Two in every knee brace, so 100 a year: a piece on the end of the hinge's 40 mm plastic stub that keeps a bearing's inner ring, 43 mm across and flush with that end, from sliding off, and also stops the knee. Measured from the hinge axis at the stub's end, there are M2.5 threads at ±8 mm and holes for 5 mm steel pins at ±15.5 mm on one line. The surrounding cup is 49.6 mm in bore with its floor 2.4 mm away, and carries two plastic wedges whose tops are 0.4 mm from the stub's end; at each end of travel their flanks lie parallel to that line, 6 mm to either side of it, from about 11 to 22 mm out, and press with 7.6 N m in all.

A straight bar does both jobs. At 12 mm wide, its edges lie flat on the wedges at each stop. Its rounded ends reach a 42.5 mm circle, 1.25 mm beyond the stub, so they hold the inner ring and touch nothing outside it.

The bar is 2 mm thick, which leaves 0.4 mm to the cup's floor and 1.6 mm of overlap with the wedges. Each flank presses with about 250 N, only some 17 MPa, which aluminium 5052 bears easily.

The outline is laser-cut from sheet. The holes are drilled afterwards, and the two for the pins are reamed to 5.03 mm. This close fit lets the pins carry the stop's moment, about 245 N each over 31 mm, while the screws only clamp. The screws are countersunk by about 1.4 mm, so their heads stay within the bar and clear the floor. Tumbling takes off the burrs.

The part in build123d (millimetres):

```python
"""Retainer. A bar whose ends keep the bearing's inner ring on its stub, and whose edges meet the cup's wedges as the knee's stops"""

from typing import NamedTuple
from build123d import *

PLAY, LEAD_IN = 0.3, 0.5  # the first only serves to pick out the bar's corners, the second is their radius


class Screw(NamedTuple):
    """An ISO 10642 countersunk screw in a heat-set insert."""
    d: float
    clear: float
    head_d: float
    key: float

    @property
    def insert_d(self):
        return self.d + 1


STUB_STEP_D = 42.5
RETAINER_W = 12
RETAINER_T = 2
RETAINER_SCREW_R = 8
STOP_PIN_D = 5
STOP_PIN_R = 15.5
STOP_PIN_FIT = 0.03
M2_5 = Screw(d=2.5, clear=2.9, head_d=5.6, key=1.5)
RETAINER_SCREWS, STOP_PINS = ([(-r, 0), (r, 0)] for r in (RETAINER_SCREW_R, STOP_PIN_R))  # as (x, y)


def retainer_outline():
    with BuildSketch(mode=Mode.PRIVATE) as outline:
        Circle(STUB_STEP_D / 2)
        Rectangle(2 * STUB_STEP_D, RETAINER_W, mode=Mode.INTERSECT)
        fillet([corner for corner in outline.vertices() if abs(corner.Y) > PLAY], LEAD_IN)
    return outline.sketch


with BuildPart() as bar:
    with BuildSketch():
        add(retainer_outline())
    extrude(amount=RETAINER_T)
    with Locations(*[(x, y, RETAINER_T) for x, y in RETAINER_SCREWS]):
        CounterSinkHole(M2_5.clear / 2, M2_5.head_d / 2, counter_sink_angle=90)
    with Locations(*STOP_PINS):
        Hole((STOP_PIN_D + STOP_PIN_FIT) / 2)

result = bar.part
```
